Please design the air cylinder that surrounds one bellows of our chemical pump. It holds dry air at 0.3 MPa; outside are acid fumes at 0 to 40 °C.

It is clamped with 6.4 kN between a PTFE collar and a metal end head, whose faces are 86.5 mm apart. Both have a spigot of 127.8 mm that enters the cylinder, 2.5 mm long on the collar and 3.5 mm on the head. An O-ring of 129 × 1.5 mm seals each end. The bellows' folds are 124 mm across and move along the axis.

A leak probe screws in radially from below, halfway along. It has an M8 × 1 thread, 4.5 mm long, and a 13 mm hexagon. Its electrodes end 5.5 mm beyond its sealing face and should be level with the bore.

Tie rod sleeves pass 73.7 mm from the axis. One person lifts the pump, so keep each cylinder below 1 kg. We build 2,000 a year.

At 0.58 kg, aluminium meets the weight limit; the same shape in stainless steel would weigh 1.7 kg. The cylinder is turned from extruded 6063-T6 tube and given a fluoropolymer coat against the fumes.

- **Bore:** 128 mm fits the spigots and leaves 2 mm around the folds.
- **Ends:** each has a rebate of 132 mm, 1.15 mm deep, which squeezes the O-ring by 0.35 / 1.5 = 23%. Air pushes the ring outward against the rebate's wall.
- **Wall:** the outside is 140 mm. Beyond the rebate and a 0.3 mm edge break, 3.7 mm of end face is left to press on the PTFE collar: 6,400 N / 1,577 mm² = 4.1 MPa. A thinner wall would press harder and make the collar creep more. Air alone gives only 0.3 × 66 / 4 = 5 MPa at the rebate.
- **Probe port:** a 16 mm spot face lies 5.5 mm from the bore, so the electrodes end level with it. The wall there still holds the whole 4.5 mm thread.

CAD program (OpenSCAD, mm):

```openscad
// Cylinder.

$fn = 96;
ROUND_FN = 360;  // for the large radii

CYL_D = 140;
CYL_BORE = 128;
CYL_L = 86.5;
CYL_EDGE = 0.3;
// O-ring in a rebate at each end
CYL_RING = 129;
CYL_CORD = 1.5;
CYL_REBATE = 1.15;
SMALL_SPOT_D = 16;
SENSOR_D = 8;
PROBE_FACE = 69.5;
REBATE_D = CYL_RING + 2 * CYL_CORD;
eps = 0.01;

// The wall with its rebates and chamfered rims, as a turned profile.
module tube() {
    rotate_extrude($fn = ROUND_FN)
        polygon([
            [REBATE_D / 2, 0],
            [CYL_D / 2 - CYL_EDGE, 0],
            [CYL_D / 2, CYL_EDGE],
            [CYL_D / 2, CYL_L - CYL_EDGE],
            [CYL_D / 2 - CYL_EDGE, CYL_L],
            [REBATE_D / 2, CYL_L],
            [REBATE_D / 2, CYL_L - CYL_REBATE],
            [CYL_BORE / 2 + CYL_EDGE, CYL_L - CYL_REBATE],
            [CYL_BORE / 2, CYL_L - CYL_REBATE - CYL_EDGE],
            [CYL_BORE / 2, CYL_REBATE + CYL_EDGE],
            [CYL_BORE / 2 + CYL_EDGE, CYL_REBATE],
            [REBATE_D / 2, CYL_REBATE]
        ]);
}

// The sensor hole and its spot face, through the wall on the -y side.
module probe() {
    translate([0, 0, CYL_L / 2])
        rotate([90, 0, 0]) {
            cylinder(d = SENSOR_D, h = PROBE_FACE + eps);
            translate([0, 0, PROBE_FACE])
                cylinder(d = SMALL_SPOT_D, h = CYL_D - PROBE_FACE);
        }
}

difference() {
    tube();
    probe();
}
```
